We need the iron that carries the magnets in a servo rotor. The active length is 70 mm, split into two halves whose magnets must sit 7.5° apart to cancel cogging.

Each half has eight magnets with an inner radius of 27.5 mm, 34.8 mm long, 41° wide and about 1.2 mm thick at their edges. They are bonded on and later banded. The core has to space them evenly while the glue sets.

The shaft is 35.96 mm in diameter with one straight 10 mm key through both halves, standing 3 mm out of the shaft. Peak torque is 18 N m, at up to 2,000 rpm. Flux passes through the core from pole to pole. Quantity: 10,000 halves a year.

One straight key and two magnet positions would normally mean two different cores. I put the keyway 3.75° off a pole instead. Turned end for end, the same core gives the opposite offset, 7.5° in total, so one tool makes all 10,000.

The section is constant along its 35 mm, which suits pressing and sintering in steel. The bore is then finished to 36 mm, for 0.04 mm of retaining compound.

Eight ridges, 1.5 mm wide and 0.8 mm high, stand between the magnets. The gaps there are 1.8 mm, so each magnet has 0.15 mm of play on each side, and the ridges stay below the magnets' edges, clear of the band.

The ring is 9.5 mm thick, and 6.2 mm remains over the keyway. At peak torque the key carries 18,000 / 18 = 1,000 N over both halves, about 6 MPa on its flank.

The part in CadQuery (millimetres):

```python
"""Rotor core M. Its keyway lies half the stagger off a pole: turned end for end, it gives the offset ring."""

import cadquery as cq

KEYS = {4: (4, 2.5, 1.8), 5: (5, 3, 2.3), 6: (6, 3.5, 2.8), 8: (7, 4, 3.3), 10: (8, 5, 3.3), 14: (9, 5.5, 3.8)}  # DIN 6885, by width: height, depth in shaft and hub
AIR_GAP = 1
RIDGE = (1.5, 0.8)  # between the magnets: width, height

stack, bore = 70, 64
poles, rings, stagger, magnet_t = 8, 2, 7.5, 3.5
core_d, core_key = 36, (10, 63)

core_l = stack / rings
core_r = bore / 2 - AIR_GAP - magnet_t
pole_angle = 90 + stagger / 2
width = core_key[0]

keyway = (
    cq.Workplane("XY")
    .box(width + 0.05, core_d / 2 + KEYS[width][2], core_l, centered=(True, False, False))
    .edges("|Z")
    .fillet(0.3)
)

core = (
    cq.Workplane("XY")
    .circle(core_r)
    .circle(core_d / 2)
    .extrude(core_l)
    .polarArray(core_r, pole_angle + 180 / poles, 360, poles)
    .rect(2 * RIDGE[1], RIDGE[0])
    .extrude(core_l)
    .cut(keyway)
)

result = core
```
